Two boom spools in a sail deployer each turn on a fixed axle, which also ties the deployer's base plate to its top plate. The yearly need is two.

- Plates: inner faces 45 mm apart, each with a round seat 1 mm deep and 0.05 mm wider than the axle.
- Each plate is held to the axle by four M2.5 screws on a 9.5 mm circle. The screws at both ends must line up, since they set the plates' angle to each other. They reach 6 mm into the lower end and 5 mm into the upper.
- Spool: about 1 kg, on two PTFE bushings of 15 mm bore that shrink 0.011 % per kelvin more than aluminium and must stay free from +20 to -80 °C.
- Launch: 20 g sideways, so 200 N from the spool.
- No lubricant.

Cold sets the diameter. Over 100 K a 15 mm bushing shrinks 0.165 mm more than an aluminium axle, so the axle is turned to 14.8 mm and 0.035 mm of play remains.

It is 47 mm long: the 45 mm between the plates plus 1 mm in each seat. The seats centre it and the end faces set the plates' spacing. A 0.4 mm chamfer at each end finds the seat.

Four M2.5 threads, 7 mm deep, enter each end. They are tapped in one jig, so the upper pattern stands square over the lower one. The core stays solid, as a bore would leave little metal round the threads. Held at both ends, the axle sees 200 × 47/8 = 1,175 N·mm, or about 4 MPa at the drilled ends.

7075 is light and holds small threads well; anodised, it gives the PTFE a hard surface to run on.

The model, in CadQuery:

```python
"""Spool post. The four screws at its foot clock the four at its head."""

import math
import cadquery as cq


def polar(r, degrees):
    return r * math.cos(math.radians(degrees)), r * math.sin(math.radians(degrees))


PITCH = {1.6: 0.35, 2: 0.4, 2.5: 0.45, 3: 0.5, 4: 0.7, 6: 1, 8: 1.25}  # ISO metric coarse
BAY_H = 45
POST_SEAT = 1
SPOOL_POST_D = 15
BUSH_PLAY = 0.2
POST_SCREWS = [polar(4.75, 45 + 90 * k) for k in range(4)]


def tapped(body, face, points, m, depth):
    """A blind thread, with its core hole three pitches deeper."""
    return (
        body.faces(face)
        .workplane()
        .pushPoints(points)
        .cboreHole(m - PITCH[m], m, depth, depth + 3 * PITCH[m])
    )


POST_L = BAY_H + 2 * POST_SEAT

post = (
    cq.Workplane("XY")
    .circle((SPOOL_POST_D - BUSH_PLAY) / 2)
    .extrude(POST_L)
    .faces("<Z or >Z")
    .edges()
    .chamfer(0.4)
)
post = tapped(post, "<Z", POST_SCREWS, 2.5, 7)
post = tapped(post, ">Z", POST_SCREWS, 2.5, 7)

result = post
```
